- Foot of a floor-standing robot arm; carries the slewing joint and leads the cables in. 200 a year.
- Datum: slewing axis at floor level, x to the rear, z up.
- Floor: M16 anchors at x -231 and 274 (y ±188), and x -184 and 238 (y ±235).
- Joint plate: 331.7 mm round, underside at z 144, sixteen M10 screws on a 302 mm circle. Twelve more screws on a 184 mm circle are driven from below. Its grease plug faces +y.
- Connector box: upright face at x 232, M12 screws at y ±89, z 66 and 134; 12 mm dowels at y ±89, z 113; cable opening 146 x 72 centred at z 96.
- Mastering gauge: 6 mm hole at z 158, radius 190, 125 deg from x.
- Earth strap: M8, on the -y side.
- Loads: 6,700 N m tipping, 4,900 N m about the axis.
- Floor area: 600 x 600 mm.

The base joins a round plate, a flat box face and eight anchors, and must be hollow and open below for screws and cables. That is a cored casting; at 200 a year a sand pattern pays and a die does not. Ductile iron gives stiffness and sound threads.

The pedestal is a cone, 367 mm across at the top, with walls of about 20 mm. Inside its rim a 332 mm register, 14 deep, centres the plate on a ledge about 21 mm thick, so fourteen of the M10 holes have 20 mm of thread. Under the two rearmost, at y ±29, the cable way rises to z 132 and leaves 12 mm. Tipping puts 2 x 6,700 / (16 x 0.151) = 5.5 kN on the worst screw. With the 51 kN of preload of a class 12.9 screw, that shears the 12 mm threads at 56,500 / (0.8 x 3.14 x 10 x 12) = 187 MPa; ductile iron bears over 300, so they hold.

The foot is 35 mm thick, with pads milled at 40 under the anchor heads. Its underside is relieved by 8 mm between the corners, so it bears near the anchors and does not rock. Tipped towards a corner, an anchor sees 6,700 / (0.63 x 2) = 5.3 kN.

A low duct runs from the pedestal to the box face and carries the cable way.

The part in CadQuery (millimetres):

```python
"""Base."""

import math
import cadquery as cq

STOCK = 3  # on the machined faces of castings
DRAFT = 1.5
LEAD = 0.5  # lead-in chamfer
ZERO_D, ZERO_DEPTH = 6, 8  # each joint is mastered by a gauge in two reamed holes, one in either link
POINT, JIG_POINT = 140, 118  # drill points, on the machines and in a jig
PITCH = {8: 1.25, 10: 1.5, 12: 1.75}
FOOT_FRONT, FOOT_REAR, FOOT_HALF, FOOT_CORNER, FOOT_TOP = -255, 300, 261, 85, 35
PAD_TOP, PAD_FRONT, PAD_REAR, PAD_Y = 40, -160, 212, 165
RELIEF_HALF, RELIEF_DEPTH = 90, 8
ANCHOR_D = 18  # M16 anchors
ANCHORS = [(-231, 188), (-184, 235), (238, 235), (274, 188)]  # and their mirror images
PEDESTAL_TOP, PLATE_SEAT = 158, 144
PEDESTAL = [(0, 20), (222, 20), (222, 34), (207, 36, 9), (184, 140, 60), (183.4, PEDESTAL_TOP + STOCK), (0, PEDESTAL_TOP + STOCK)]
PEDESTAL_ROOM = [(0, -10), (192, -10), (188, 36), (168, 122, 14), (122, 124, 6), (120, 147), (163, 147), (163.5, 170), (0, 170)]
DUCT_END, DUCT_HALF, DUCT_TOP, DUCT_EDGE, DUCT_BLEND = 232, 105, 152, 6, 8
DUCT_WAY, DUCT_WAY_Z = (146, 72, 10), 96  # cable way
EARTH_Z, EARTH_FACE, EARTH_BOSS = 146, 186, 20
ZERO_1_ANGLE, ZERO_1_BOSS = 125, 22
PLATE_D = 332
PLATE_BOLTS = 151
BOX_DOWEL = (12, 24)
BOX_DOWEL_OUT = 8
BOX_DOWEL_Z = 113
INDEX_R = 190
SHORT = 0.5

FOOT_X = (FOOT_FRONT + FOOT_REAR) / 2
ZERO_1 = (INDEX_R * math.cos(math.radians(ZERO_1_ANGLE)), INDEX_R * math.sin(math.radians(ZERO_1_ANGLE)))


def turned(profile):
    """A profile (radius, level, corner radius) revolved about the z axis."""
    wire = cq.Wire.makePolygon([cq.Vector(p[0], p[1], 0) for p in profile], close=True)
    sketch = cq.Sketch().face(wire)
    for p in profile:
        if len(p) > 2:
            sketch = sketch.vertices(cq.selectors.NearestToPointSelector((p[0], p[1], 0))).fillet(p[2]).reset()
    return cq.Workplane("XZ").placeSketch(sketch).revolve(360, (0, 0, 0), (0, 1, 0))


def rounded(w, h, r):
    """A rectangle with round corners."""
    return cq.Sketch().rect(w, h).vertices().fillet(r)


def drilled(d, depth, tip=POINT):
    """A drilled hole with its mouth at the origin and the tool coming from +z."""
    return turned([(0, 0), (d / 2, 0), (d / 2, -depth), (0, -depth - d / 2 / math.tan(math.radians(tip / 2)))])


def tapped(size, length):
    pitch = PITCH[size]
    thread = cq.Workplane("XY").circle(size / 2).extrude(-length)
    return drilled(round(size - pitch, 1), length + 3 * pitch).union(thread)


def drill(part, plane, origin, spots, tool):
    """Takes the tool out of the part at spots on a plane."""
    shape = tool.val()
    return (
        part.copyWorkplane(cq.Workplane(plane, origin=origin))
        .pushPoints(spots)
        .cutEach(lambda loc: shape.moved(loc), True)
    )


# foot, with a raised pad at each corner
foot = (
    cq.Workplane("XY", origin=(FOOT_X, 0, -STOCK))
    .placeSketch(rounded(FOOT_REAR - FOOT_FRONT, 2 * FOOT_HALF, FOOT_CORNER))
    .extrude(PAD_TOP + STOCK, taper=DRAFT)
)
pad_plane = cq.Workplane("XY", origin=((PAD_FRONT + PAD_REAR) / 2, 0, FOOT_TOP))
pads = (
    pad_plane.rarray(PAD_REAR - PAD_FRONT + 200, 2 * PAD_Y + 200, 2, 2)
    .placeSketch(rounded(200, 200, 6))
    .extrude(PAD_TOP + 4 - FOOT_TOP, taper=10)
)
between = (
    cq.Workplane("XY", origin=((PAD_FRONT + PAD_REAR) / 2, 0, FOOT_TOP))
    .rect(640, 600)
    .extrude(PAD_TOP + 4 - FOOT_TOP)
    .cut(pads)
)

# pedestal and the boss of the zero hole
boss_height = PEDESTAL_TOP + STOCK - FOOT_TOP
zero_boss = cq.Solid.makeCone(
    ZERO_1_BOSS / 2 + boss_height * math.tan(math.radians(DRAFT)),
    ZERO_1_BOSS / 2,
    boss_height,
    cq.Vector(ZERO_1[0], ZERO_1[1], FOOT_TOP),
)
body = foot.cut(between).union(turned(PEDESTAL)).union(cq.Workplane(obj=zero_boss))

# duct to the connector box
duct = (
    cq.Workplane("XY", origin=((120 + DUCT_END + 4.5) / 2, 0, FOOT_TOP - 2))
    .placeSketch(rounded(DUCT_END + 4.5 - 120, 2 * DUCT_HALF + 6, 10))
    .extrude(DUCT_TOP - FOOT_TOP + 2, taper=1)
    .faces(">Z")
    .edges()
    .fillet(DUCT_EDGE)
)
body = (
    body.union(duct)
    .edges(cq.selectors.BoxSelector((140, -DUCT_HALF - 5, PAD_TOP + 5), (180, DUCT_HALF + 5, DUCT_TOP - 4)))
    .fillet(DUCT_BLEND)
)

earth_boss = (
    cq.Workplane("XY", origin=(0, 8 - EARTH_FACE, EARTH_Z - 30))
    .placeSketch(rounded(EARTH_BOSS + 2, 20, 2))
    .extrude(30 + EARTH_BOSS / 2, taper=1)
)
body = body.union(earth_boss)

# the cored room under the pedestal, and the cable way to the connector box
cable_way = (
    cq.Workplane("YZ", origin=(80, 0, DUCT_WAY_Z))
    .placeSketch(rounded(*DUCT_WAY))
    .extrude(DUCT_END + STOCK + 3 - 80)
)
base = body.cut(turned(PEDESTAL_ROOM)).cut(cable_way)

# machined faces
underside = (
    cq.Workplane("XY", origin=(FOOT_X, 0, 0))
    .rect(FOOT_REAR - FOOT_FRONT + 10, 2 * FOOT_HALF + 10)
    .extrude(-STOCK - 1)
)
plate_seat = turned([
    (0, PLATE_SEAT),
    (PLATE_D / 2, PLATE_SEAT),
    (PLATE_D / 2, PEDESTAL_TOP - LEAD),
    (PLATE_D / 2 + LEAD, PEDESTAL_TOP),
    (203, PEDESTAL_TOP),
    (203, PEDESTAL_TOP + STOCK + 1),
    (0, PEDESTAL_TOP + STOCK + 1),
])
# the key's way to the grease outlet
key_way = (
    cq.Workplane("XY", origin=(0, PLATE_D / 2 + 10, PEDESTAL_TOP))
    .slot2D(40, 16, 90)
    .extrude(-(PEDESTAL_TOP - PLATE_SEAT - 1))
)
box_face = cq.Workplane("YZ", origin=(DUCT_END, 0, 100)).rect(2 * DUCT_HALF + 24, 118).extrude(5)
earth_face = (
    cq.Workplane("XZ", origin=(0, -EARTH_FACE, EARTH_Z + 3))
    .placeSketch(rounded(EARTH_BOSS + 8, EARTH_BOSS + 12, 4))
    .extrude(STOCK + 1)
)
base = base.cut(underside).cut(plate_seat).cut(key_way).cut(box_face).cut(earth_face)

# relief of the underside
for x, y, w, h in (
    (0, 225, 2 * RELIEF_HALF, 130),
    (0, -225, 2 * RELIEF_HALF, 130),
    (-222, 0, 130, 2 * RELIEF_HALF),
    (245, 0, 170, 2 * RELIEF_HALF),
):
    base = base.cut(cq.Workplane("XY", origin=(x, y, 0)).placeSketch(rounded(w, h, 10)).extrude(RELIEF_DEPTH))

# holes
base = (
    base.copyWorkplane(cq.Workplane("XY", origin=(0, 0, PAD_TOP)))
    .pushPoints([(x, way * y) for x, y in ANCHORS for way in (1, -1)])
    .hole(ANCHOR_D, PAD_TOP)
)
base = (
    base.copyWorkplane(cq.Workplane("XY", origin=(0, 0, PLATE_SEAT)))
    .polarArray(PLATE_BOLTS, 11.25, 360, 16)
    .cboreHole(10 - PITCH[10], 10, 20, 28)  # M10 threads
)
base = drill(base, "XY", (0, 0, PEDESTAL_TOP), [ZERO_1], drilled(ZERO_D, ZERO_DEPTH, JIG_POINT))

BOX_SCREWS = [(89, 134), (-89, 134), (-89, 66), (89, 66)]
BOX_PINS = [(y, BOX_DOWEL_Z) for y, _ in BOX_SCREWS[:2]]
base = drill(base, "YZ", (DUCT_END, 0, 0), BOX_SCREWS, tapped(12, 27))
base = drill(base, "YZ", (DUCT_END, 0, 0), BOX_PINS, drilled(BOX_DOWEL[0], BOX_DOWEL[1] - BOX_DOWEL_OUT + SHORT))
base = drill(base, "XZ", (0, -EARTH_FACE, 0), [(0, EARTH_Z)], tapped(8, 12))  # for the plant's earth strap

result = base
```
